On the shaft of a small DC motor in a toy robot's gearbox, this gear drives the first wheel of the train. Measured from the motor's mounting face, the knurled 2 mm shaft ends at 9.5 mm, a 6 mm bearing boss stands 1.6 mm high, and the driven wheel, with 29 teeth of module 0.5 and a profile shift of -0.3, lies from 2.2 to 3.7 mm at a centre distance of 9.5 mm, for a reduction of 3.2:1. The gear must pass a 6.1 mm hole in the gearbox lid with the motor, run at up to 9,100 rpm in light grease, and hold 1.9 mN m when a wheel is blocked; 200,000 are needed a year.

The ratio and centre distance call for nine teeth of module 0.5. So few teeth would be badly undercut, so I shift the profile out by 0.3, which lessens that and matches the wheel. The tips are then 5.6 mm across and pass the 6.1 mm hole.

The tooth load is small: 1.9 / 2.25 = 0.84 N. Acetal suits it, since it runs quietly with little grease and moulds accurately in a wire-cut insert.

The harder task is staying on the shaft. Only 1.5 mm of the length meshes, but I make the gear 7.5 mm long, from just clear of the motor's boss to the shaft's tip, so that the whole length grips the knurl. A flat punch can then press it on until it meets the tip. The bore is 1.92 mm, a stretch of 4% on a wall of 0.8 mm under the teeth. Acetal relaxes under such a stretch, so the grip after ageing has to be tested.

The model, in CadQuery:

```python
"""Motor pinion. Pressed onto the loose motor, against an anvil under the shaft's tail, until the flat punch meets the shaft's tip. It passes the lid's hole.
Heights run toward the shaft's tip from the lid's inner face, which lies 1.4 mm above the motor's mounting face."""

import math
import cadquery as cq

GRIP = 0.08
GEARBOX_WALL = 1.4
MODULES = (0.5, 0.5, 0.5, 0.7)
PINION_TEETH = (9, 10, 10, 10)
SHIFT = 0.3
BACKLASH = 0.12
MESHES = [(0.8, 2.3), (2.9, 4.7), (5.3, 7.7), (8.3, 12)]  # the heights of the four wheels
PIN_D = 2
MOTOR_SHAFT_L = 9.5


def polar(r, angle):
    return r * math.cos(math.radians(angle)), r * math.sin(math.radians(angle))


def spur(teeth, module, shift, a, b):
    """Involute teeth at 20 degrees with full round roots, from height a to b."""
    pressure, pitch = math.radians(20), module * teeth / 2
    base, root, tip = pitch * math.cos(pressure), pitch + module * (shift - 1.25), pitch + module * min(1 + shift, 1.1)
    involute = lambda r: math.tan(math.acos(base / r)) - math.acos(base / r)
    thick = module * (math.pi / 2 + 2 * shift * math.tan(pressure)) - BACKLASH / 2
    low = max(base, root + 0.5 * module)
    flank = [(r, math.degrees(thick / (2 * pitch) + involute(pitch) - involute(r))) for r in (low, (low + tip) / 2, tip)]
    profile = cq.Workplane("XY", origin=(0, 0, a)).moveTo(*polar(low, -flank[0][1]))
    for k in range(teeth):
        mid, step = 360 * k / teeth, 360 / teeth
        rising, falling = ([polar(r, mid + side * angle) for r, angle in flank] for side in (-1, 1))
        profile = (
            profile.threePointArc(rising[1], rising[2])
            .lineTo(*falling[2])
            .threePointArc(falling[1], falling[0])
            .threePointArc(polar(root, mid + step / 2), polar(low, mid + step - flank[0][1]))
        )
    return profile.close().extrude(b - a)


foot = MESHES[0][0] - 0.2
bore, lead = PIN_D - GRIP, 0.15
pinion = (
    spur(PINION_TEETH[0], MODULES[0], SHIFT, foot, MOTOR_SHAFT_L - GEARBOX_WALL)
    .faces("<Z")
    .workplane(origin=(0, 0, foot))
    .cskHole(bore, bore + 2 * lead, 90)
)

result = pinion
```
